A folded sheet guard protects a camera on a slim mast post. It has two level arms, and each needs a bracket that ties it to the post; one design for both, please.

- Post: a 30 x 30 mm aluminium profile with an 8 mm slot up the middle of its face, which takes M5 slot nuts at any height
- Guard arm: 2 mm sheet, 90 mm wide, reaching 84 mm out from the post; 15 mm of it lies behind the slot's middle line
- The bracket belongs inside the guard, where stems can't catch it; the guard is 190 mm high

Dragging stems may pull on the guard's outer edge with 25 N, in the worst case all on one arm. The guard must come off for cleaning while the brackets stay. Damp air. 60 a year.

An L of 3 mm aluminium, laser-cut and bent once, does it. It doesn't rust, and needs no tool of its own.

The width is 26 mm, just under the post's 30, and it also stays 2 mm inside the arm's rear edge. With 25 N at the guard's edge, the bend sees 25 × 81 / 39 = 52 N/mm², and the upright leg at its screw hole 25 × 81 / 31 = 65, about a third of what the sheet bears. At 2 mm it would be over twice as much.

The upright leg is 30 mm high, with one M5 hole 19 mm up, so the screw's head clears the bend. One screw is enough: the slot sets the line, and the guard ties both brackets together.

The long leg reaches 52 mm along the arm. It has two M4 threads, 28 and 45 mm from the post, so the guard is unscrewed from outside and no nut gets lost. The shape is symmetrical about its middle, so the upper bracket is the lower one turned over.

CAD program (FreeCAD, mm):

```python
"""Guard angle. Inside each arm of the camera's guard, it holds that on the upright."""

import math
import FreeCAD as App
import Part
from FreeCAD import Vector

CLEAR = {2: 2.4, 2.5: 2.9, 3: 3.4, 4: 4.5, 5: 5.5, 6: 6.6, 8: 9, 10: 11}

TAB_T = 3
GUARD_ANGLE, GUARD_ANGLE_HOLE, GUARD_ANGLE_SCREWS = (52, 26, 30), 19, [(-45, 0), (-28, 0)]  # long, wide, high; its one screw in the upright, and two in the guard


long, wide, high = GUARD_ANGLE
radius = TAB_T
reach = radius + TAB_T


def point(x, z):
    return Vector(x, -wide / 2, z)


def bend(r, start, end):
    middle = point(-reach + r * math.cos(math.radians(45)), reach - r * math.sin(math.radians(45)))
    return Part.Arc(start, middle, end).toShape()


section = Part.Wire([
    Part.makeLine(point(-long, 0), point(-reach, 0)),
    bend(reach, point(-reach, 0), point(0, reach)),
    Part.makeLine(point(0, reach), point(0, high)),
    Part.makeLine(point(0, high), point(-TAB_T, high)),
    Part.makeLine(point(-TAB_T, high), point(-TAB_T, reach)),
    bend(radius, point(-TAB_T, reach), point(-reach, TAB_T)),
    Part.makeLine(point(-reach, TAB_T), point(-long, TAB_T)),
    Part.makeLine(point(-long, TAB_T), point(-long, 0)),
])
angle = Part.Face(section).extrude(Vector(0, wide, 0))

holes = [Part.makeCylinder(CLEAR[5] / 2, TAB_T, Vector(0, 0, GUARD_ANGLE_HOLE), Vector(-1, 0, 0))]
holes += [Part.makeCylinder(4 / 2, TAB_T, Vector(x, y, 0)) for x, y in GUARD_ANGLE_SCREWS]
angle = angle.cut(holes)

result = angle
Part.show(result)
```
